- Ties a press's ram to a guide rod beside it, so that ram and punch can't turn.
- Datum: the ram's axis.
- Ram: M16 thread. A nut 24 across flats bears on top of the plate, a tool holder of 30 diameter underneath.
- Guide rod: M8 stud, 85 behind the ram, with 16 mm washers above and below. The rod slides in a fixed bush and must not be forced sideways.
- Room with the ram up: the plate enters a recess in the arm, 36 wide, from 21 in front of the ram to 96.5 behind it. The recess's floor may come within 5 of the plate's top.
- Load: up to 1,962 N squeezes the plate between holder and nut, on top of the nut's tightening. The guide rod adds only the punch's twist.
- Workshop air and oil; hands come near. 3,000 a year.

All that the plate joins lies in one plane, so a flat blank does the job. It is laser-cut from 4 mm S235, deburred because hands come near, and zinc plated.

- **Width 25.** It covers the ram nut's 24 flats and leaves 4.25 mm beside the ram's hole. The punch's twist bends the plate edgewise, where it is stiffest. In the 36 mm recess it has 5.5 mm free on each side.
- **Length 111.** It runs from 16 in front of the ram, just past the holder's edge, to 95 behind. That supports the guide rod's washers and stays 1.5 mm short of the recess's end.
- **Holes 16.5 and 9.** They give the M16 and M8 threads 0.5 to 1 mm of play. The guide rod finds its own line in the bush before the nuts are tightened, so it doesn't bind.
- **Pressure under the nut.** The nut's tightening grips the plate on the ram, and loads it most: 50 N m on M16 gives about 50 / (0.2 × 0.016) = 15,600 N. With the press's 1,962 N that is 17,600 N on about 200 mm², or 88 MPa, well below the 235 MPa at which S235 yields.
- **Fingers.** As the ram rises, the plate closes to within 5 mm of the arm with up to 1,962 N, enough to crush a finger. No change to the plate's outline cures that. The arm's designer is therefore asked for a fixed guard, without which the press must not be used: a sleeve of sheet up to 2 mm thick, closed all round and screwed under the arm, with the recess's 36 x 117.5 mm inside. Its top edge is cut 6 mm lower at the rear end, to clear the arm's boss round the column. The sleeve hangs 85 mm down, because the plate's underside sinks to 6.5 + 75 = 81.5 mm below the arm. So the plate stays in the sleeve over the whole stroke and closes it from below, with at most 5.5 mm free at its edges, too little for a finger.
- **Room in the guard.** The tool holder rises 30 mm into the sleeve, or 32.5 mm with the ram nut set so high that the plate comes within 5 mm of the arm. Its designer is asked for a flush M6 set screw to hold the punch, as a projecting screw would strike the sleeve. A slot in the sleeve's side, 5 mm wide and 50 mm up from the lower edge, lets the key in. A tool broader than the holder needs a neck of 58 mm, which leaves at least 25 mm for a finger between tool and sleeve.

The model, in FreeCAD:

```python
"""Guide plate."""

import FreeCAD as App
import Part
from FreeCAD import Vector

M8_HOLE = 9
GUIDE_PLATE_W, GUIDE_PLATE_T, GUIDE_PLATE_R = 25, 4, 2
GUIDE_PLATE_FRONT, GUIDE_PLATE_REAR, RAM_HOLE = -16, 95, 16.5
GUIDE_Y = 85

plate = Part.makeBox(
    GUIDE_PLATE_W,
    GUIDE_PLATE_REAR - GUIDE_PLATE_FRONT,
    GUIDE_PLATE_T,
    Vector(-GUIDE_PLATE_W / 2, GUIDE_PLATE_FRONT, 0),
)
corners = [e for e in plate.Edges if e.BoundBox.ZLength > GUIDE_PLATE_T / 2]
plate = plate.makeFillet(GUIDE_PLATE_R, corners)

ram_hole = Part.makeCylinder(RAM_HOLE / 2, GUIDE_PLATE_T + 2, Vector(0, 0, -1))
guide_hole = Part.makeCylinder(M8_HOLE / 2, GUIDE_PLATE_T + 2, Vector(0, GUIDE_Y, -1))

result = plate.cut(ram_hole).cut(guide_hole)
Part.show(result)
```
